This part closes the front of a servo motor, carries its front bearing and bolts it to a gearbox. 1,500 a year. Stations run from the gearbox's face toward the motor.

- Gearbox: bore 130 H7, 4 deep; four M10 screws on a 165 circle, on the diagonals, put in from the motor's side.
- Motor housing: front face at 16.5, bore 126 H7; M6 threads at (±62, ±37.5); a 4 mm dowel at (-36, 63) stands out 5. This joint must keep out water (IP67).
- Ball bearing 62 x 16, front face at 9. A retainer clamps its rear face, with four M4 screws on a 74 circle.
- Lip seal 45 x 7, from -1 to 6. An opened circlip, 40.5 across, must pass in from the front to the bearing.
- The gearbox's hub turns 3 ahead of the face.
- Bearing load: 2,440 N radial, 706 N axial toward the motor.
- Room: 160 square about the axis.

The flange has to hold gearbox, bearing and housing on one axis, so all their seats are turned on one casting. A356 from a gravity die suits 1,500 a year and gives a sound wall round the seal.

The plate is 145 mm square and 12.5 mm thick, with 12 mm holes for the M10 screws. Ring recesses from both sides leave a 5 mm web between bearing boss and rim, which keeps the casting's sections even. Over its roughly 1,460 mm² next to the boss, the bearing's 2,440 N averages only 1.7 MPa.

The rear spigot has at least 0.02 mm of play in the housing and a groove for an O-ring. The dowel's hole is 4.2 mm, so that the dowel clocks the flange without fighting the spigot. The boss ends 0.2 mm short of the bearing's rear face, so the retainer clamps the ring.

The M6 heads sink into 15 mm counterbores, 11 mm deep. These reach the edge of the 130 mm pilot, which is scalloped there. The throat behind the seal is 41.5 mm, for the circlip.

The part in build123d (millimetres):

```python
"""Front flange."""

import math
from build123d import *

HOUSING_AT = 16.5
SEAL_AT = -1
FRONT_BEARING_AT = 9
PITCH = {3: 0.5, 4: 0.7, 5: 0.8, 6: 1, 8: 1.25}
CLEAR = {3: 3.4, 4: 4.5, 5: 5.5, 6: 6.6}
SHIELD_PLAY = 0.02  # of the spigots of flange and rear housing, which carry the bearings
NIP = 0.2  # a ring that is clamped stands so far out of its seat
LEAD_IN = 0.5
BREAK = 0.3  # the castings' cut edges are broken where a hand meets them; at the body's seams this isn't drawn
GLAND_DEPTH = 1.6
GLAND_W = 2.7
GLAND_FROM = 1.5
DOWEL_L = 10
DOWEL_HOLE = 4.2
DOWEL_SPOT = (-36, 63)
DRAFT = math.tan(math.radians(1.5))
CAST_R = 2
BODY, FLAT, RELIEF_R = 140, 92, 12
EDGE_R = 1.5
TIE_X = 62
TIE_Y = 37.5
TIE_SCREW = 6
TIE_SPOTS = [(i * TIE_X, j * TIE_Y) for i in (-1, 1) for j in (-1, 1)]
FLANGE, FLANGE_T, CORNER_D = 145, 12.5, 188
PILOT_D, PILOT_H, MOUNT_PCD, MOUNT_HOLE = 130, 3.5, 165, 12
RECESS_D, CENTRE_D, RECESS_DEPTH = 110, 89, 8
NOSE_D, NOSE_TIP_D, NOSE_H = 53, 51, 1.5  # the shaft's shoulder stands 1.5 proud of it, so that a hub runs clear
TIE_BORE, TIE_BORE_DEPTH, SCALLOP_D = 15, 11, 20
FRONT_SEAT_D, FRONT_ROOM_D, WEB_TO, FRONT_BOSS_D = 126, 117, 13, 92
SEAL = (30, 45, 7)  # DIN 3760: shaft, outside
THROAT_D, BEARING_RELIEF = 41.5, 1.5  # behind the seal; the opened circlip (40.5) passes
FRONT_BEARING = (30, 62, 16, 40)  # 6206: bore, outside, width, inner ring
RETAINER_AT = FRONT_BEARING_AT + FRONT_BEARING[2]
FRONT_BOSS_TO = RETAINER_AT - NIP
RETAINER_ID = 54
RETAINER_PCD = 74
RETAINER_SCREW = 4
RETAINER_DEPTH = 10
DOWN = (Align.CENTER, Align.CENTER, Align.MAX)


def polar(r, angle):
    return r * math.cos(math.radians(angle)), r * math.sin(math.radians(angle))


def circle_of(d, count, start=45):
    return [polar(d / 2, start + 360 * k / count) for k in range(count)]


def turn(point, angle):
    """A point turned about the origin; its chamfer and radius go with it."""
    c, s = polar(1, angle)
    return (point[0] * c - point[1] * s, point[0] * s + point[1] * c, *point[2:])


def outline(points, plane=Plane.XY):
    """A sketch through corners (x, y), (x, y, chamfer) or (x, y, 0, radius)."""
    with BuildSketch(plane) as sketch:
        with BuildLine():
            Polyline(*[p[:2] for p in points], close=True)
        make_face()
        for x, y, *edge in points:
            if any(edge):
                corner = sketch.vertices().sort_by_distance((x, y, 0))[0]
                chamfer(corner, edge[0]) if edge[0] else fillet(corner, edge[1])
    return sketch.sketch


def half_section(points):
    return outline(points, Plane.XZ)


def on_face(z, spots, way=1):
    """Places on a face that looks along +z, or along -z."""
    return Locations(*[Location((x, y, z), (0 if way > 0 else 180, 0, 0)) for x, y in spots])


def drilled(d, depth):
    Cylinder(d / 2, depth, align=DOWN, mode=Mode.SUBTRACT)


def tapped(size, depth):
    drilled(size, depth)
    drilled(size - PITCH[size], depth + 3 * PITCH[size])


def broken(d):
    """Breaks the edge of a hole."""
    Cone(d / 2, d / 2 + BREAK, BREAK, align=DOWN, mode=Mode.SUBTRACT)


def spigot(seat_d, root, length, play):
    """The outside of a spigot with its O-ring groove, from root to tip."""
    r, way = (seat_d - play) / 2, math.copysign(1, length)
    near, far, floor = root + way * GLAND_FROM, root + way * (GLAND_FROM + GLAND_W), seat_d / 2 - GLAND_DEPTH
    return [(r, root), (r, near), (floor, near), (floor, far), (r, far), (r, root + length, LEAD_IN)]


def body_corners(inset=0, top=None):
    """The cross-shaped section: four flats, and a relief behind each mounting hole."""
    far, near = BODY / 2 - inset, FLAT / 2 - inset
    quarter = [(far, near, 0, EDGE_R), (near, near, 0, RELIEF_R + inset), (near, far, 0, EDGE_R)]
    corners = [turn(p, 90 * k) for k in range(4) for p in quarter]
    return [(x, top if top and y > FLAT / 2 + 1 else y, *edge) for x, y, *edge in corners]


def flange_plate(front=0, back=HOUSING_AT):
    """The square plate and its neck, with their draft."""
    with BuildPart() as plate:
        for z in (front, FLANGE_T):
            inset = (FLANGE_T - z) * DRAFT  # draft on the rim
            with BuildSketch(Plane.XY.offset(z)):
                Rectangle(FLANGE - 2 * inset, FLANGE - 2 * inset)
                Circle(CORNER_D / 2 - inset, mode=Mode.INTERSECT)
        loft(ruled=True)
        loft([outline(body_corners((z - FLANGE_T) * DRAFT), Plane.XY.offset(z)) for z in (FLANGE_T, back)], ruled=True)
    return plate.part


FLANGE_RECESS = [(CENTRE_D / 2, 0), (CENTRE_D / 2 + 0.4, RECESS_DEPTH, 0, CAST_R), (RECESS_D / 2 - 2.5, RECESS_DEPTH, 0, CAST_R),
                 (RECESS_D / 2, -PILOT_H, BREAK)]
FLANGE_ROOM = [(FRONT_BOSS_D / 2, FRONT_BOSS_TO), (FRONT_BOSS_D / 2 + 0.6, WEB_TO, 0, CAST_R), (FRONT_ROOM_D / 2 - 0.6, WEB_TO, 0, CAST_R),
               (FRONT_ROOM_D / 2, RETAINER_AT)]
FLANGE_SPIGOT = spigot(FRONT_SEAT_D, HOUSING_AT, RETAINER_AT - HOUSING_AT, SHIELD_PLAY)
SEAL_SEAT = [(SEAL[1] / 2 + LEAD_IN, -NOSE_H), (SEAL[1] / 2, LEAD_IN - NOSE_H), (SEAL[1] / 2, SEAL_AT + SEAL[2]),
             (THROAT_D / 2, SEAL_AT + SEAL[2])]
BEARING_SEAT = [(THROAT_D / 2, FRONT_BEARING_AT - BEARING_RELIEF), (RETAINER_ID / 2, FRONT_BEARING_AT - BEARING_RELIEF),
                (RETAINER_ID / 2, FRONT_BEARING_AT), (FRONT_BEARING[1] / 2, FRONT_BEARING_AT),
                (FRONT_BEARING[1] / 2, FRONT_BOSS_TO - LEAD_IN), (FRONT_BEARING[1] / 2 + LEAD_IN, FRONT_BOSS_TO)]
MOUNT_SPOTS, RETAINER_SPOTS = circle_of(MOUNT_PCD, 4), circle_of(RETAINER_PCD, 4)

with BuildPart() as flange:
    add(flange_plate())
    chamfer(flange.faces().sort_by(Axis.Z)[0].edges(), BREAK)
    with on_face(HOUSING_AT, [(0, 0)]):
        drilled(FRONT_ROOM_D + 2, HOUSING_AT)
    revolve(half_section([*SEAL_SEAT, *BEARING_SEAT, *FLANGE_ROOM, *FLANGE_SPIGOT[::-1], (FLANGE_SPIGOT[0][0], 0), (PILOT_D / 2, 0),
                          (PILOT_D / 2, -PILOT_H, LEAD_IN),
                          *FLANGE_RECESS[::-1], (NOSE_D / 2, 0), (NOSE_TIP_D / 2, -NOSE_H)]), Axis.Z)
    with on_face(-PILOT_H, TIE_SPOTS, -1):
        drilled(SCALLOP_D, PILOT_H)
        broken(SCALLOP_D)
    with on_face(0, TIE_SPOTS, -1):
        drilled(TIE_BORE, TIE_BORE_DEPTH)
        drilled(CLEAR[TIE_SCREW], HOUSING_AT)
        broken(TIE_BORE)
    with on_face(0, MOUNT_SPOTS, -1):
        drilled(MOUNT_HOLE, FLANGE_T)
        broken(MOUNT_HOLE)
    with on_face(FLANGE_T, MOUNT_SPOTS):
        broken(MOUNT_HOLE)
    with on_face(FRONT_BOSS_TO, RETAINER_SPOTS):
        tapped(RETAINER_SCREW, RETAINER_DEPTH)
    with on_face(HOUSING_AT, [DOWEL_SPOT]):
        drilled(DOWEL_HOLE, DOWEL_L / 2 + 1)

result = flange.part
```
